Seals an encoder at the back of a motor and passes its heat to the fan's air. Heights run outward from the seat on the motor's end shield.
- Seat: a recess 171 across, with four M4 threads on a 159 circle and an O-ring of 142 x 2 in a groove 2.7 wide.
- The shield is open inside a diameter of 134.
- Encoder: 58 across, on the axis, with its back at 21. It runs near 108 °C and should lose heat through this part.
- A fan's terminal box begins at 45.8; air at 40 °C blows over the outside.
- IP54. The cover comes off whenever the encoder is changed.
- 1,000 needed a year.

A round, shallow dish at 1,000 a year suits spinning, which needs only a mandrel. The sheet is 5052-H32 aluminium, 2.28 mm thick, and conducts heat well.

The dish is 23 mm deep inside, so its crown lies 2 mm from the encoder's back. Heat crosses that short gap to a crown that the fan cools from outside. The outer height of 25.3 mm leaves about 20 mm to the terminal box for air.

The bore is 130 mm and the rim 170 mm, to drop into the recess. The bend into the rim has an inner-face radius of 5.3 mm, so the flat begins 70.3 mm from the axis, just inside the O-ring's groove at 70.65. A larger radius would lift the sheet off the ring. Four 4.5 mm holes take the screws.

The part in FreeCAD (millimetres):

```python
"""Encoder cover."""

import math

import FreeCAD as App
import Part
from FreeCAD import Vector

CLEARANCE = {3: 3.4, 4: 4.5, 5: 5.5, 8: 9}
COVER_BORE, COVER_H, COVER_T, COVER_BEND, COVER_D = 130, 23, 2.28, 3, 170  # its crown lies 2 behind the encoder, and draws its heat
COVER_PCD = 159

r, t = COVER_BORE / 2, COVER_T
crown = Vector(r - 2 * COVER_BEND, 0, COVER_H - 2 * COVER_BEND)  # centre of the bends at the crown
foot = Vector(r + t + COVER_BEND, 0, t + COVER_BEND)  # centre of the bends at the flange


def line(start, end):
    return Part.LineSegment(Vector(start[0], 0, start[1]), Vector(end[0], 0, end[1])).toShape()


def bend(centre, radius, start):
    """A quarter bend about centre, from the angle start in the XZ plane."""
    points = []
    for angle in (start, start + 45, start + 90):
        a = math.radians(angle)
        points.append(centre + Vector(radius * math.cos(a), 0, radius * math.sin(a)))
    return Part.Arc(*points).toShape()


section = Part.Wire([
    line((0, COVER_H), (crown.x, COVER_H)),
    bend(crown, 2 * COVER_BEND, 0),
    line((r, crown.z), (r, foot.z)),
    bend(foot, COVER_BEND + t, 180),
    line((foot.x, 0), (COVER_D / 2, 0)),
    line((COVER_D / 2, 0), (COVER_D / 2, t)),
    line((COVER_D / 2, t), (foot.x, t)),
    bend(foot, COVER_BEND, 180),
    line((r + t, foot.z), (r + t, crown.z)),
    bend(crown, 2 * COVER_BEND + t, 0),
    line((crown.x, COVER_H + t), (0, COVER_H + t)),
    line((0, COVER_H + t), (0, COVER_H)),
])
cover = Part.Face(section).revolve(Vector(0, 0, 0), Vector(0, 0, 1), 360)

holes = []
for i in range(4):
    hole = Part.makeCylinder(CLEARANCE[4] / 2, t + 2, Vector(COVER_PCD / 2, 0, -1))
    hole.rotate(Vector(0, 0, 0), Vector(0, 0, 1), 90 * i)
    holes.append(hole)
cover = cover.cut(holes)

result = cover
Part.show(result)
```
